Air at up to 0.6 MPa drives this gripper piston 5 mm each way, with 754 N forward and 686 N back, 60 times a minute. All distances run forward from the inner face of the cylinder's rear cap: the bore is 40 mm from 3.8 to 13.4 mm and 39.8 beyond; 1.5 mm air drillings enter its wall at 1.4 and 18.4; a fixed 20 mm boss starts at 13.4 and must end the forward stroke; the front wall is at 19.4; and the 11.92 mm stem to be driven ends at 6.9 in the rear position, with an M6 bolt whose sealed head is 9.9 mm across and 5.5 high and may dip 0.9 mm into the cap. It must also carry a two-lobed seal, 40 × 33 mm, and a slit ring magnet, 39.2 × 28 × 4.4 mm. Build rate: 3,000 a year.

All the faces are round, so the piston is turned from 6061-T6 and hard anodised. The guide land, both grooves and the stem seat are cut in one chucking, which keeps them concentric.

The front is hollowed to 21 mm so that it passes over the boss. The hollow's floor lies 5 mm behind the boss at rest and is the forward stop.

Only the land between the two grooves guides: 39.85 mm across and 1.4 mm wide. The flanges are 39 mm, at least 0.4 mm clear of the wall, so air always gets past them to and from the drillings.

The stem sits in a 12 mm recess. A 2.3 mm web between it and the bolt's head takes the return pull: 686 N / (π × 10 × 2.3) = 9.5 MPa in shear. The 10 mm bore for the head has a lead-in cone for its O-ring.

The part in CadQuery (millimetres):

```python
"""Piston. Origin on the rear land, 0.6 mm in front of the cap's inner face at rest; Z points forward.
BOSS_Z and PISTON_Z alone are measured from the housing's rear face, 7.6 mm behind the cap's inner face."""

import cadquery as cq

EDGE = 0.3  # broken edge
LEAD_IN, LEAD_IN_LENGTH = 0.35, 0.6  # 30 degree cone that the O-ring on the bolt's head passes
BORE = 40
BOSS_Z = 21
ROD_D = 12  # recess for the stem
STROKE = 5  # from rest until the hollow's floor meets the boss
PISTON_Z, PISTON_H = 8.2, 13.2
PISTON_D, FLANGE_D = BORE - 0.15, 39
LAND_D, LAND_H = 25, 0.3  # lets the air in behind it
SEAL_GROOVE_Z, SEAL_GROOVE_D, SEAL_GROOVE_W = 3.2, 33, 2.8
MAGNET_GROOVE_Z, MAGNET_GROOVE_D, MAGNET_GROOVE_W = 7.4, 28, 4.5
HOLLOW_D, HOLLOW_Z = 21, BOSS_Z - STROKE - PISTON_Z
STEM_SEAT_Z = HOLLOW_Z - 1.5
HEAD_BORE, HEAD_SEAT_Z, SHANK_HOLE_D = 10, 4, 6.6

flange_r = FLANGE_D / 2
seal_top, magnet_top = SEAL_GROOVE_Z + SEAL_GROOVE_W, MAGNET_GROOVE_Z + MAGNET_GROOVE_W

result = (
    cq.Workplane("XZ")
    .polyline([
        (HEAD_BORE / 2 + LEAD_IN, 0), (LAND_D / 2, 0), (LAND_D / 2 + LAND_H, LAND_H),
        (flange_r - EDGE, LAND_H), (flange_r, LAND_H + EDGE),
        (flange_r, SEAL_GROOVE_Z), (SEAL_GROOVE_D / 2, SEAL_GROOVE_Z),
        (SEAL_GROOVE_D / 2, seal_top), (PISTON_D / 2, seal_top),
        (PISTON_D / 2, MAGNET_GROOVE_Z), (MAGNET_GROOVE_D / 2, MAGNET_GROOVE_Z),
        (MAGNET_GROOVE_D / 2, magnet_top), (flange_r, magnet_top),
        (flange_r, PISTON_H - EDGE), (flange_r - EDGE, PISTON_H),
        (HOLLOW_D / 2 + EDGE, PISTON_H), (HOLLOW_D / 2, PISTON_H - EDGE), (HOLLOW_D / 2, HOLLOW_Z),
        (ROD_D / 2 + EDGE, HOLLOW_Z), (ROD_D / 2, HOLLOW_Z - EDGE), (ROD_D / 2, STEM_SEAT_Z),
        (SHANK_HOLE_D / 2, STEM_SEAT_Z), (SHANK_HOLE_D / 2, HEAD_SEAT_Z),
        (HEAD_BORE / 2, HEAD_SEAT_Z), (HEAD_BORE / 2, LEAD_IN_LENGTH),
    ])
    .close()
    .revolve(360, (0, 0, 0), (0, 1, 0))
)
```
